This housing holds one wrist drive of a robot arm and hangs by its side on the link before it; 3,000 are needed yearly. With z running inward from the centre of its output end, it must seat a shaft seal, gear and bearing 70 mm across up to z = 25 mm, a front plate of 69.5 mm up to z = 28 mm with eight M3 screws on a 64 mm circle, a motor stator 50 mm across at z = 33.5 to 47.5 mm, and a bearing of 27 x 4 mm from z = 52.5 mm with a 1 mm wave spring behind it. That link enters along +x at z = 47 mm with a 63 mm spigot, its shoulder at x = 79.3 mm; eleven radial M3 threads lie at x = 75.6 mm, eight evenly from 22.5° and three at 0, 135 and 225°, counted from the -z side. A lid closes the far end on a plane that rises 23° toward +x and cuts the axis at z = 72 mm, with three M3 screws 30.5 mm from the axis at 60, 180 and 300°, counted from +x toward +y. Under it a cooling plate stands on three posts in 6 mm seats at z = 57.5 mm, each with an M3 screw, 22.6 mm from the axis at 85, 205 and 325°; the motor's leads, 4 mm thick together, come through 21.8 mm from the axis at 110°. Peak torque is 28 N m, protection IP54.

Two crossing barrels with seats inside would waste most of a solid block, so the housing is gravity die cast in A356. The lid's lugs overhang the room round the motor, where a steel core couldn't be drawn; a sand core forms that room and the port.

The barrel is 76 mm across with 3 mm walls, and 2.5 mm between the gear's bore and the room in the port. At 28 N m the port's wall sees about 28,000 / 11,700 = 2.4 MPa, so the load doesn't set its thickness.

Gear, front plate, stator and rear bearing must share one axis. Their seats step down in size from the output end, so one tool bores them all in one chucking. The 69.5 mm register centres the front plate.

The port ends in a collar bored 63 mm, with flats under eight screw heads and countersinks for three more. The slanted rim is milled, and the outside is powder coated.

The part in FreeCAD (millimetres):

```python
"""Long wrist housing."""

import math
import FreeCAD as App
import Part
from FreeCAD import Vector

FOREARM_SIDE = 7
WRIST_SIDE = 133.3

# the port's seam
seam_band, land_r, collar_r, seat_r, bore_r, pass_r = 8, 36.2, 34.5, 34.2, 31.5, 28.5
seam_screws, seam_at, seam_sunk = 8, 4.3, (0, 135, 225)
SEAM_STEP, SEAM_LAND, SUNK_D = 0.5, 0.8, 5.5

r, wall, port_z = 38, 3, 47
rim, slope, blend = 25, 23, 4
lug_angles = (60, 180, 300)
gear_r = 35  # size 14 gear
race_z, race_w, brim, front_t = 9, 13.5, 2.5, 3
screw, screws, gear_pcd, shoulder_t = 3, 8, 64, 6
stator_r, stack, winding, stack_rim = 25, 14, 4, 1.6
lead_r, lead_d = 21.8, 4
bearing = (20, 27, 4)
post_r, post_d, post_rise = 22.6, 6, 0
LIP = 1.5
WEB_T = 5
SPRING_T = 1
REGISTER = 0.25

# the stack along the axis
brim_z = race_z + race_w
front_z = brim_z + brim
shoulder_z = front_z + front_t
stack_z = shoulder_z + winding + 1.5
web_z = stack_z + stack + winding + 1
web_top = web_z + WEB_T
spring_z = web_z + bearing[2]
boss_top = spring_z + SPRING_T + LIP
post_z = web_top + post_rise
lug_r = r - 7.5

LONG_PORT = WRIST_SIDE - FOREARM_SIDE - port_z - seam_band
POST_ANGLES = (85, 205, 325)
LEAD_ANGLE = 110
POST_SEAT_DEEP, POST_SEAT_WALL = 1.5, 2  # machined seats in the web set the cooling plate's height and take the brake's blow
LUG_D = 10.4
LUG_SUNK = 2.5
LUG_T = 6
LUG_SPOT = 6
PORT_UNDER, CAST_STOCK = 0.6, 1.5
GLUE = 0.04
EDGE = 0.4
CLEAR = 3.4
ORIGIN, AXIS_Y, AXIS_Z = Vector(0, 0, 0), Vector(0, 1, 0), Vector(0, 0, 1)


def polar(radius, angle, z=0):
    return Vector(radius * math.cos(math.radians(angle)), radius * math.sin(math.radians(angle)), z)


def circle_of(pcd, count, z=0, start=0):
    return [polar(pcd / 2, start + 360 * k / count, z) for k in range(count)]


def outline(points):
    """A closed face on XZ. A third number chamfers that square corner; a negative one rounds it."""
    corners = [Vector(p[0], 0, p[1]) for p in points]
    edges = []
    last = corners[-1]
    for k, p in enumerate(points):
        corner = corners[k]
        if len(p) == 2:
            edges.append(Part.LineSegment(last, corner).toShape())
            last = corner
            continue
        size = abs(p[2])
        back = (corners[k - 1] - corner).normalize() * size
        ahead = (corners[k + 1] - corner).normalize() * size
        start, end = corner + back, corner + ahead
        edges.append(Part.LineSegment(last, start).toShape())
        if p[2] > 0:
            edges.append(Part.LineSegment(start, end).toShape())
        else:
            middle = corner + (back + ahead) * (1 - math.sqrt(0.5))
            edges.append(Part.Arc(start, middle, end).toShape())
        last = end
    return Part.Face(Part.Wire(edges))


def turned(points):
    piece = outline(points).revolve(ORIGIN, AXIS_Z, 360)
    if piece.Volume < 0:
        piece.reverse()
    return piece


def holes(places, d, depth):
    """Holes that go down from each place."""
    return [Part.makeCylinder(d / 2, depth, p - Vector(0, 0, depth)) for p in places]


def port_profile():
    """The receiving half of a seam, from its shoulder round to its bore."""
    end = seam_band - SEAM_STEP
    return [(land_r, 0), (land_r, SEAM_LAND), (collar_r, SEAM_LAND), (collar_r, end), (bore_r, end, EDGE), (bore_r, SEAM_STEP), (pass_r, SEAM_STEP)]


def seam_angles():
    return [360 * (k + 0.5) / seam_screws for k in range(seam_screws)]


def collar_holes():
    depth = seat_r - bore_r + 1
    seats = [Part.makeCylinder(CLEAR / 2, depth, polar(seat_r, a, seam_at), polar(-1, a)) for a in seam_angles()]
    flat = Part.makeBox(1, 15, seam_band, Vector(seat_r, -7.5, SEAM_LAND))
    flats = [flat.rotated(ORIGIN, AXIS_Z, a) for a in seam_angles()]  # flats under the heads
    sunk = []
    for a in seam_sunk:
        place, inward = polar(collar_r, a, seam_at), polar(-1, a)
        sunk.append(Part.makeCylinder(CLEAR / 2, 4, place, inward))
        sunk.append(Part.makeCone(SUNK_D / 2, 0.5, SUNK_D / 2 - 0.5, place, inward))
    return seats, flats, sunk


def port_stock():
    """The cast stub from which a port's collar is turned: radius and length."""
    return land_r + 0.6, seam_band - SEAM_STEP + CAST_STOCK


def machine_port(shape, frame, deep):
    stock_r, length = port_stock()
    turning = turned([(stock_r + 3, 0), *port_profile(), (pass_r, -deep), (0, -deep), (0, length + 1), (stock_r + 3, length + 1)])
    shape = shape.cut(turning.transformed(frame.toMatrix()))
    for tools in collar_holes():
        shape = shape.cut([tool.transformed(frame.toMatrix()) for tool in tools])
    return shape


def port_frame(port):
    return App.Placement(Vector(port, 0, port_z), App.Rotation(AXIS_Y, 90))


def slanted(z, angle):
    return App.Placement(Vector(0, 0, z), App.Rotation(AXIS_Y, -angle))


def lug_seats():
    seats = []
    for a in lug_angles:
        x = polar(lug_r, a).x
        seats.append(polar(lug_r, a, round(port_z + rim + x * math.tan(math.radians(slope)) - LUG_SUNK, 1)))
    return seats


def gear_places(z):
    return circle_of(gear_pcd, screws, z, 180 / screws)


def post_places(z):
    return [polar(post_r, a, z) for a in POST_ANGLES]


def housing_bore():
    """Seats of gear, front plate, stator and rear bearing, from the output end inward."""
    seat, top, relief = bearing[1] / 2, stack_z + stack, stator_r - stack_rim / 2
    return [(gear_r, 0, EDGE), (gear_r, front_z + 0.2), (gear_r - REGISTER, front_z + 0.7), (gear_r - REGISTER, shoulder_z),
            (stator_r + GLUE, shoulder_z, EDGE), (stator_r + GLUE, top), (relief, top), (relief, web_z),
            (seat, web_z, EDGE), (seat, spring_z + SPRING_T), (seat - LIP, spring_z + SPRING_T), (seat - LIP, boss_top + 0.5)]


def housing_skin(port):
    """The outside: barrel, side port, blend, and the slanted rim."""
    frame = port_frame(port).toMatrix()
    barrel = Part.makeCylinder(r, 2.6 * port_z, Vector(0, 0, -CAST_STOCK)).rotated(ORIGIN, AXIS_Z, 180)
    side = Part.makeCylinder(r - PORT_UNDER, port, Vector(0, 0, -port)).transformed(frame)
    skin = barrel.fuse(side).removeSplitter()
    skin = skin.makeFillet(blend, [e for e in skin.Edges if isinstance(e.Curve, Part.BSplineCurve)])
    skin = skin.fuse(Part.makeCylinder(*port_stock()).transformed(frame)).removeSplitter()
    above = Part.makeBox(200, 200, 200, Vector(-100, -100, 0))
    return skin.cut(above.transformed(slanted(port_z + rim, slope).toMatrix()))


def housing_core(port):
    """The sand core: the room under the lid and in the port, round the motor's pot."""
    deck, sleeve, boss = shoulder_z + shoulder_t, stator_r + wall, bearing[1] / 2 + wall
    side = Part.makeCylinder(r - PORT_UNDER - wall, port - wall, Vector(0, 0, -port)).transformed(port_frame(port).toMatrix())
    room = Part.makeCylinder(r - wall, port_z + rim + r).rotated(ORIGIN, AXIS_Z, 180)
    core = side.fuse(room).removeSplitter()
    pot = turned([(0, -1), (r - 0.5, -1), (r - 0.5, deck), (sleeve, deck, -1.5), (sleeve, web_top, -2), (boss, web_top), (boss, boss_top), (0, boss_top)])
    core = core.cut(pot.rotated(ORIGIN, AXIS_Z, 180))
    core = core.cut([Part.makeCylinder(LUG_D / 2, 2 * r, p - Vector(0, 0, LUG_T)) for p in lug_seats()])
    return core.cut(holes(post_places(post_z + POST_SEAT_DEEP), post_d + 2 * POST_SEAT_WALL, post_rise + WEB_T))  # pads for the cooling plate's posts


port = LONG_PORT

housing = housing_skin(port).cut(housing_core(port))
bore = housing_bore()
housing = housing.cut(turned([(0, -3), (r + 1, -3), (r + 1, 0), *bore, (0, bore[-1][1])]))
housing = machine_port(housing, port_frame(port), wall + 0.5)
housing = housing.cut(holes(gear_places(shoulder_z + shoulder_t + 0.5), screw, shoulder_t + 1))
housing = housing.cut(holes(post_places(post_z + POST_SEAT_DEEP), post_d, POST_SEAT_DEEP))
housing = housing.cut(holes(post_places(post_z), 3, post_z - web_z))
housing = housing.cut(holes([polar(lead_r, LEAD_ANGLE, web_top)], lead_d + 0.6, WEB_T))
housing = housing.cut(holes([p + Vector(0, 0, 6) for p in lug_seats()], LUG_SPOT, 6))
housing = housing.cut(holes(lug_seats(), 3, LUG_T))

result = housing.removeSplitter()
Part.show(result)
```
